Two rollers carry the left side of a sliding heater; at 150 machines a year that makes 300.

All sizes are from the carriage's upright face. A stainless axle stands out from it, 12 mm in diameter for 9.8 mm, then with an 18 mm head that ends at 12.5 mm. The roller runs in a stainless channel, 40 mm high inside. The channel's mouth is 2 mm from the face and its web 15 mm. The axle's centre is 19.5 mm above the lower flange.

The load on one roller reaches 250 N at 16 mm/s, a few strokes an hour. At the inner end of travel the rim also runs against a stop, with up to 320 N.

It is warm there, with some fat about. We don't want to grease anything near food.

No grease and a slow, light duty point to a plastic that runs dry on steel. I turn the roller from acetal bar; at 300 a year a mould wouldn't pay.

The axle's height sets the diameter at 39 mm, which leaves 1 mm under the upper flange, so the roller never rubs on both. The bore is 12.2 mm and 9 mm long: 250 / (12.2 × 9) = 2.3 MPa, a low pressure for acetal.

Between the carriage's face and the axle's head the roller has 0.8 mm of end play. A recess of 19 mm diameter and 3.5 mm depth takes the head in, so nothing stands out toward the web. The rim can then be 12.5 mm wide and still clear the web by at least 1.7 mm. Whether the rim takes 320 N at the end stop without a dent must be tested.

Both rim edges have a 1 mm chamfer.

The part in CadQuery (millimetres):

```python
"""Roller."""

import cadquery as cq

ROLLER_D = 39

roller = (
    cq.Workplane("XY", origin=(0, 0, 0.5))
    .circle(ROLLER_D / 2)
    .extrude(12.5)
    .edges("%CIRCLE")
    .chamfer(1)
    .faces(">Z")
    .workplane()
    .cboreHole(2 * 6.1, 2 * 9.5, 3.5)
)

result = roller
```
